- Flexible toothed cup of a 50 to 1 strain wave reducer, and its output member. Lengths run from its seat on the output (0) toward the motor.
- Seat: 14.02 mm spigot; eight M5 screws on 24 mm, from 22.5°; four 3 mm pins on 19 mm, from 45°. A clamp ring, 32 mm across, presses at 3.
- Fixed ring: 102 teeth, module 0.5, 23.5° flanks, tips 51.8 mm, roots 53.5 mm, from 14 to 24.5, where the motor adapter begins.
- Oval wave bearing: 49 mm outside when round, 7 mm wide, centred at 20. It springs the teeth 0.5 mm out and in, twice a turn, at up to 6,500 rpm.
- Room outside: 51 mm bore up to 5, then 57 mm up to 11.
- Torque: 25 N m rated, 56 N m at starts, 98 N m momentary. No play in the mesh. Greased.
- 5,000 a year.

A 102-tooth ring and 50 to 1 call for 100 teeth. Their tips stand at 52.2 mm, so 0.5 mm of lift engages them 0.7 mm deep and frees them by 0.3 mm on the short axis.

Thin steel bends with little stress: a 0.475 mm rim sees about 120 MPa before the roots concentrate it. The wall is 0.3 mm. The diaphragm thins from 0.45 mm at the boss, where it bends most, to 0.25 mm, where 98 N m shears it at 148 MPa. Tooth-root fatigue is still to be tested.

So thin a cup would warp in a quench. It is turned from 42CrMo4 bar already quenched and tempered, drilled while still thick, and hobbed once thin, to match its own ring.

The sprung cup is a cone. Each flank therefore tapers by 0.011 mm a millimetre from a crown 5.5 mm behind the mouth, so that it bears along its length. The tips fall off toward both ends.

The part in CadQuery (millimetres):

```python
"""Flexspline. Round, as it is made: the wave generator springs its mouth oval, and so lifts the teeth into the ring's.
Lengths here run toward the output: the seat, 0 in the brief, lies at 21.5, and the mouth at -2.5."""

import math
import cadquery as cq

LEAD = 0.3  # lead-in of small seats
SINK = 0.2  # chamfer at the mouth of a hole
MODULE = 0.5
CUP_TEETH = 100
PRESSURE_ANGLE = 20
SHIFT = 1.2
CUP_ROOT_D = MODULE * (CUP_TEETH - 2.5 + 2 * SHIFT)
CUP_TIP_D = MODULE * (CUP_TEETH + 2 + 2 * SHIFT)
CUP_ROOT_R = 0.3 * MODULE
SEAM_Z = 21.5
CUP_SCREW_PCD = 24
CUP_SCREW_N = 8
CUP_SCREW_HOLE = 5.3
CUP_PIN_PCD, CUP_PIN_N = 19, 4
PIN_D = 3
CUP_SEAT = 14  # H7 bore, pressed onto the output's spigot
CUP_BORE, CUP_WALL, MOUTH_Z = 49, 0.3, -2.5
CUP_TEETH_Z, BAND_Z = 6.5, 8.5  # the teeth run out between these
CROWN_Z, LEAD_TAPER = 3, 0.011  # mm a flank for each mm of length
MOUTH_RELIEF, TIP_RELIEF = 0.1, 0.2  # the tips fall off from the balls toward the mouth, and from the crown inward
FLOOR_Z, DIAPHRAGM_T, CUP_CORNER_R = 18.5, 0.25, 1.5
ROOT_T, TAPER_D = 0.45, 41  # the diaphragm thickens toward the boss, where it bends most
BOSS_D, BOSS_R = 32, 1.2
CAM_Z = -2
CAM_W = 7
BALL_Z = CAM_Z + CAM_W / 2


def half_section(*corners):
    """A sketch to revolve, through corners given as (diameter, length)."""
    return cq.Workplane("XZ").polyline([(d / 2, z) for d, z in corners]).close()


def rims(part, *places):
    """The round edges at (diameter, length)."""
    return part.edges("%CIRCLE").filter(
        lambda e: any(abs(2 * e.radius() - d) < 1e-4 and abs(e.Center().z - z) < 1e-4 for d, z in places)
    )


def polar(r, angle):
    return r * math.cos(angle), r * math.sin(angle)


def cup_tooth_half(r, z):
    """Half the thickness of a cup tooth at radius r and length z, in radians."""
    alpha, pitch_r = math.radians(PRESSURE_ANGLE), MODULE * CUP_TEETH / 2
    there, taper = math.acos(pitch_r * math.cos(alpha) / r), LEAD_TAPER * abs(z - CROWN_Z) / pitch_r
    return (math.pi / 2 + 2 * SHIFT * math.tan(alpha)) / CUP_TEETH + (math.tan(alpha) - alpha) - (math.tan(there) - there) - taper


def cup_tooth_gap():
    """What the hob takes away between two cup teeth: narrowest at the crown, with rounded roots."""
    root, over = CUP_ROOT_D / 2, CUP_TIP_D / 2 + 0.1
    sections = []
    for z in (MOUTH_Z - 1, CROWN_Z, BAND_Z):
        flank = [(r, cup_tooth_half(r, z)) for r in (root, (root + over) / 2, over)]
        near = [polar(r, half) for r, half in flank]
        far = [polar(r, math.tau / CUP_TEETH - half) for r, half in flank]
        section = (
            cq.Workplane("XY", origin=(0, 0, z))
            .moveTo(*near[0])
            .threePointArc(near[1], near[2])
            .lineTo(*far[2])
            .threePointArc(far[1], far[0])
            .close()
            .val()
        )
        roots = sorted(section.Vertices(), key=lambda v: v.X)[:2]
        sections.append(section.fillet2D(CUP_ROOT_R, roots))
    return cq.Solid.makeLoft(sections, True)


wall, back = CUP_BORE + 2 * CUP_WALL, FLOOR_Z + DIAPHRAGM_T
mouth, gap = CUP_TIP_D - 2 * MOUTH_RELIEF, cup_tooth_gap()

cup = half_section(
    (CUP_BORE, MOUTH_Z), (mouth, MOUTH_Z), (CUP_TIP_D, BALL_Z), (CUP_TIP_D, CROWN_Z), (CUP_TIP_D - 2 * TIP_RELIEF, CUP_TEETH_Z), (wall, BAND_Z), (wall, back),
    (TAPER_D, back), (BOSS_D, FLOOR_Z + ROOT_T), (BOSS_D, SEAM_Z), (CUP_SEAT, SEAM_Z), (CUP_SEAT, FLOOR_Z), (CUP_BORE, FLOOR_Z),
).revolve(360, (0, 0, 0), (0, 1, 0))
cup = rims(cup, (CUP_BORE, FLOOR_Z)).fillet(CUP_CORNER_R)
cup = rims(cup, (wall, back)).fillet(CUP_CORNER_R + CUP_WALL)
cup = rims(cup, (BOSS_D, FLOOR_Z + ROOT_T)).fillet(BOSS_R)
cup = rims(cup, (mouth, MOUTH_Z), (BOSS_D, SEAM_Z), (CUP_SEAT, SEAM_Z)).chamfer(LEAD)
cup = rims(cup, (CUP_BORE, MOUTH_Z)).chamfer(SINK)

# the holes for the cup's screws and pins; the pins find a chamfer on the output side
cup = (
    cup.faces(">Z").workplane(origin=(0, 0, SEAM_Z))
    .polarArray(CUP_SCREW_PCD / 2, 180 / CUP_SCREW_N, 360, CUP_SCREW_N)
    .hole(CUP_SCREW_HOLE)
    .faces(">Z").workplane(origin=(0, 0, SEAM_Z))
    .polarArray(CUP_PIN_PCD / 2, 180 / CUP_PIN_N, 360, CUP_PIN_N)
    .cskHole(PIN_D, PIN_D + 2 * SINK, 90)
)

gaps = [gap.rotate(cq.Vector(0, 0, 0), cq.Vector(0, 0, 1), i * 360 / CUP_TEETH) for i in range(CUP_TEETH)]
result = cup.cut(cq.Workplane(obj=cq.Compound.makeCompound(gaps)))
```
